One housing on a toy robot's right side holds two greased acetal gear trains: one drives a wheel, one raises the body. Datum: centre plane, wheel axle and floor; x is negative outward, places are (y, z), in mm.

- Wheel axle: 3 mm at (0, 35), supported out to x -61, 29 N on its tyre at x -73. The support's end lies in the chassis wall, x -59.4 to -61, in a seat 6.36 wide and open upward, under a tongue of the body cover. Gear pins, 2 mm, at (-18.40, 35.64) and (-9.55, 25.45).
- Lifting shaft: 3 mm at (16.14, 26.04), its end at x -30.8, chamfered 0.3, 15 N there. Pins at (15.67, 53.00), (27.12, 45.85) and (28.06, 32.38).
- The gears are 21.7 across; in each train their backs start at x -26.2 and step inward by 3.1, but by 3.6 to the gear on the lifting shaft.
- Two motors, 20 across, 15 over flats, 25 long, 6.1 nose, on x -29.8: axes (-17.93, 49.13) and (2.90, 57.40).
- Lid at x -12.6: 2.2 screws at (-24, 22), (28, 18.5), (29, 60).
- Feet on z 21: 2.9 screws at x -34, y 18.5 and 25.5.
- Yearly need: 100,000.

Two trains in one box share a floor, so their shafts keep their places to each other and one lid closes both. The five gear pins stand in blind bosses of stepped height, each 0.15 mm short of its gear.

The motor axes are 22.4 mm apart, which leaves 2.3 mm between the 20 mm cans. Their 8 mm deep sockets merge there. The flats in the sockets hold the motors against turning, and each has a tall screw boss beside it for a washer over its end cap.

The lifting shaft runs in a short collar through the floor, 2.6 mm long. The bore's lead-in and the chamfer on the shaft's end take 0.3 mm each, which leaves 2.0 mm to bear. With 15 N on it the pressure is 15 / (3 x 2.0) = 2.5 MPa, fine for steel in PA6. The wheel axle carries more, on an overhang, so its bearing sits at the end of a 6.2 mm tube that reaches to x -61.

Injection moulded PA6 suits both plain bearings and acetal gears. All features draw along x, so the mould opens straight.

The model, in CadQuery:

```python
"""Gear case right."""

import math
import cadquery as cq

WALL = 1.6
DRAFT, FINE = 1, 0.6  # degrees on walls, and on ribs, bosses and holes
BIG = dict(pilot=2.35, clear=3.2, boss=5.6)
SMALL = dict(pilot=1.8, boss=4.6)
PIN_D = 2
PIN_FREE = 2.1
SHAFT_FREE = 3.1


def polar(centre, radius, angle):
    return centre[0] + radius * math.cos(math.radians(angle)), centre[1] + radius * math.sin(math.radians(angle))


WHEEL_D = 70
AXLE = (0, WHEEL_D / 2)
HIP = (-11, 43)
HALF_WIDTH = 61
MODULE = 0.5
PINION = 12
GEAR = 42
HIP_MODULE, HIP_TEETH, SECTOR = 0.8, 10, 70
CENTRES = MODULE * (PINION + GEAR) / 2
FIRST = 2
LEVEL = 3.1
BOX_DEPTH = 15.6
END_PLAY = 0.15
PIN_FOOT = -0.4
HIP_MESH = -32  # degrees: the way from the hip, about which the body is raised, to the lifting shaft
HIP_GEAR_RISE = 0.5
HIP_SHAFT_FOOT = -14.4
MOTOR = dict(d=20.1, flats=15.1, long=25, boss=6.1, clamp=10.7)
MOTOR_SOCKET = 8
MOTOR_PLAY = 0.08


def train(output, *angles):
    """Shafts from the output back to the motor, each one centre distance from the last."""
    shafts = [output]
    for angle in angles:
        shafts.append(polar(shafts[-1], CENTRES, angle))
    return shafts


WHEEL_TRAIN = train(AXLE, 225, 131, 88)
HIP_TRAIN = train(polar(HIP, HIP_MODULE * (HIP_TEETH + SECTOR) / 2, HIP_MESH), 28, 94, 148, 161)
TRAINS = [WHEEL_TRAIN, HIP_TRAIN]
LID, WAY = -11, -1
SCREWS = [(-24, 22), (28, 18.5), (29, 60)]
FOOT_SCREWS, FOOT_Z, FOOT_T = [(-34, 18.5), (-34, 25.5)], 21, 2.2
TUBE_D = 6.2


def taper(a, b, draft):
    return abs(b - a) * math.tan(math.radians(draft))


def rod(at, d, a, b, draft=FINE):
    """A round peg or hole along x, d across at a, that narrows by the draft toward b."""
    start, way = cq.Vector(a, *at), cq.Vector(b - a, 0, 0)
    if not draft:
        return cq.Solid.makeCylinder(d / 2, abs(b - a), start, way)
    return cq.Solid.makeCone(d / 2, d / 2 - taper(a, b, draft), abs(b - a), start, way)


def boss(at, d, tip, root):
    return rod(at, d, tip, root, -FINE)


def lead_in(at, d, mouth, inward, size):
    """The chamfer at the mouth of a bore that runs toward inward."""
    return rod(at, d + 2 * size, mouth, mouth + math.copysign(size + 0.1, inward - mouth), 45)


def x(depth):
    """The x of a depth in the gearbox."""
    return LID + WAY * (WALL + BOX_DEPTH - depth)


def level(shafts, k):
    """The depth at which the large gear on that shaft of a train begins."""
    return FIRST + LEVEL * (len(shafts) - 2 - k)


def bearing(a, b):
    return math.degrees(math.atan2(b[1] - a[1], b[0] - a[0]))


# Beside each flat motor, away from its mesh, stands a screw whose washer holds the end cap down.
MOTOR_CLAMPS = [polar(shafts[-1], MOTOR["clamp"], bearing(shafts[-2], shafts[-1])) for shafts in TRAINS]


def box_outline(depth, grow):
    """A belt round the gears, motors and screw bosses."""
    circles = [(at, MODULE * GEAR / 2 + 1.2) for shafts in TRAINS for at in shafts[:-1]]
    circles += [(shafts[-1], MOTOR["d"] / 2 + 0.8) for shafts in TRAINS]
    circles += [(at, 1.6) for at in SCREWS] + [(at, 2.4) for at in MOTOR_CLAMPS]
    outmost = [
        max(circles, key=lambda c: c[0][0] * math.cos(math.radians(a)) + c[0][1] * math.sin(math.radians(a)) + c[1])
        for a in range(0, 360, 2)
    ]
    belt = [c for c, last in zip(outmost, outmost[-1:] + outmost) if c != last]
    leave = [
        bearing(a[0], b[0]) - math.degrees(math.acos((a[1] - b[1]) / math.dist(a[0], b[0])))
        for a, b in zip(belt, belt[1:] + belt)
    ]

    def on(c, angle):
        return polar(c[0], c[1] + grow, angle)

    sketch = cq.Workplane("YZ", origin=(x(depth), 0, 0)).moveTo(*on(belt[0], leave[-1]))
    for k, c in enumerate(belt):
        sweep = (leave[k] - leave[k - 1]) % 360
        sketch = sketch.threePointArc(on(c, leave[k] - sweep / 2), on(c, leave[k]))
        sketch = sketch.lineTo(*on(belt[(k + 1) % len(belt)], leave[k]))
    return sketch.close().val()


def box_body(depth0, depth1, grow):
    outlines = [box_outline(depth0, grow), box_outline(depth1, grow - taper(depth0, depth1, DRAFT))]
    return cq.Workplane(obj=cq.Solid.makeLoft(outlines, True))


def motor_room(shafts, grow, draft):
    """The room of a motor on the outside of the case's floor, a flat toward the first gear."""
    at, angle = shafts[-1], bearing(shafts[-1], shafts[-2]) + 90
    place = cq.Plane(origin=(x(-WALL), *at), xDir=(0, *polar((0, 0), 1, angle)), normal=(1, 0, 0))
    width, less = MOTOR["flats"] + 2 * grow, 2 * taper(0, MOTOR_SOCKET, draft)
    flats = (
        cq.Workplane(place)
        .rect(40, width)
        .workplane(offset=-MOTOR_SOCKET)
        .rect(40 - less, width - less)
        .loft(ruled=True)
    )
    return flats.intersect(cq.Workplane(obj=rod(at, MOTOR["d"] + 2 * grow, x(-WALL), x(-WALL - MOTOR_SOCKET), draft)))


def gear_case():
    case = box_body(BOX_DEPTH, -WALL, 1.4)
    inside = box_body(BOX_DEPTH, 0, 0)
    for at in SCREWS:
        inside = inside.cut(boss(at, SMALL["boss"], x(BOX_DEPTH), x(-1)))
    case = case.cut(inside)
    for at in SCREWS:
        case = case.cut(rod(at, SMALL["pilot"], x(BOX_DEPTH), x(BOX_DEPTH - 8.6))).cut(rod(at, 2.6, x(-WALL), x(5.6)))
    for at in MOTOR_CLAMPS:
        top = -WALL - MOTOR["long"]
        case = case.union(cq.Workplane(obj=boss(at, BIG["boss"], x(top), x(-WALL))))
        case = case.cut(rod(at, BIG["pilot"], x(top), x(top + 6.5))).cut(rod(at, 3.2, x(0), x(top + 8)))

    for shafts in TRAINS:  # each motor stands outside, centred by its nose; a socket takes a flat one's torque
        at = shafts[-1]
        socket = motor_room(shafts, MOTOR_PLAY + 1.4, FINE).cut(motor_room(shafts, MOTOR_PLAY, -FINE))
        for reach in (MOTOR["clamp"], -MOTOR["clamp"]):
            beside = polar(at, reach, bearing(shafts[-2], at))
            socket = socket.cut(rod(beside, BIG["boss"] - 1, x(-WALL), x(-WALL - MOTOR_SOCKET), 0))
        case = case.union(socket)
        case = case.cut(rod(at, MOTOR["boss"] + 0.06, x(-WALL), x(0), 0))
        case = case.cut(lead_in(at, MOTOR["boss"] + 0.06, x(-WALL), x(0), 0.3))

        for k, at in enumerate(shafts[1:-1], 1):  # the clusters' pins stand in blind holes of floor and lid
            top = level(shafts, k) - END_PLAY
            case = case.union(cq.Workplane(obj=boss(at, 4.5, x(top), x(-1))))
            case = case.cut(rod(at, PIN_D + 0.02, x(PIN_FOOT), x(top), -FINE))
            case = case.cut(lead_in(at, PIN_FREE, x(top), x(0), 0.3))

        if shafts is WHEEL_TRAIN:  # the axle runs in the end of a tube that lies in the chassis wall
            case = case.union(cq.Workplane(obj=boss(AXLE, TUBE_D, WAY * HALF_WIDTH, x(-1))))
            case = case.cut(rod(AXLE, SHAFT_FREE, WAY * HALF_WIDTH, x(1), -FINE))
        else:
            end = level(shafts, 0) + HIP_GEAR_RISE + HIP_SHAFT_FOOT
            case = case.union(cq.Workplane(obj=rod(shafts[0], 6.4, x(-WALL + 0.5), x(end))))
            case = case.cut(rod(shafts[0], SHAFT_FREE, x(end), x(0), -FINE))
            case = case.cut(lead_in(shafts[0], SHAFT_FREE, x(0), x(end), 0.3))
    return case


def foot(screws, face, root):
    """A drafted plate beside the gearbox, with a slot for each screw; face is the side that lies on the bosses."""
    at, places = screws[0][0], [v for _, v in screws]
    end = at + WAY * 3.2
    width = max(places) - min(places) + 7.2
    more, less = 2 * taper(root, at, FINE), 2 * taper(at, end, FINE)
    plate = (
        cq.Workplane("YZ", origin=(root, (min(places) + max(places)) / 2, face + FOOT_T / 2))
        .rect(width + more, FOOT_T + more)
        .workplane(offset=end - root)
        .rect(width - less, FOOT_T - less)
        .loft(ruled=True)
    )
    r = BIG["clear"] / 2
    for v in places:
        slot = (
            cq.Workplane("XY", origin=(at, v, face - 4))
            .polyline([(-5, -r - 0.15), (r, -r), (r, r), (-5, r + 0.15)])
            .close()
            .extrude(8)
            .edges("|Z and >X")
            .fillet(r - 0.1)
        )
        plate = plate.cut(slot)
    return plate


result = gear_case().union(foot(FOOT_SCREWS, FOOT_Z, x(-1)))
```
